Carries the turn of a microscope's lower stage knob up to a pinion, through the middle of another drive. Heights are measured down from the pinion's top face.

- 0 to 18 mm: the pinion, bore 4.00 mm, which must turn with the shaft. Its pitch radius is 5 mm.
- 18 to 33 mm: a second pinion, bore 4.1 mm, which turns independently.
- 33 to 239 mm: a tube that turns independently, bore at least 5 mm.
- 239 to 242 mm: a 4.5 mm hole in the upper knob.
- 242.5 to 262 mm: the lower knob, bore 4.1 mm, with an M3 set screw at 256 mm.
- Torque: 45 N mm in use, 300 N mm if forced against the end stop.
- Twist should not be felt when positioning cells.
- 400 a year, indoors.

Every hole on the way is at least 4.1 mm, so a plain rod without steps will do. It is cut from 303 stainless and ground to 4.02 mm. That is a 0.02 mm press in the pinion, and leaves 0.08 mm of running play in the second pinion and a sliding fit in the knob. Grinding gives all three fits in one pass.

At 261 mm long, it stops 1 mm short of the knob's blind end. Between set screw and pinion 238 mm is free to twist. At 45 N mm that gives 45 × 238 / (77,000 × 25.6) = 0.005 rad, or 0.03 mm at the pinion's pitch radius. Against the stop, 300 N mm makes a shear stress of about 24 MPa, which is low for this steel.

The part in CadQuery (millimetres):

```python
"""Inner shaft. Z points up: the pinion's top face is at z = 358, and its teeth begin 7 lower, at Y_RACK_Z."""

import cadquery as cq

Y_RACK_Z = 351

result = cq.Workplane("XY", origin=(0, 0, 97)).circle(4.02 / 2).extrude(Y_RACK_Z + 7 - 97)
```
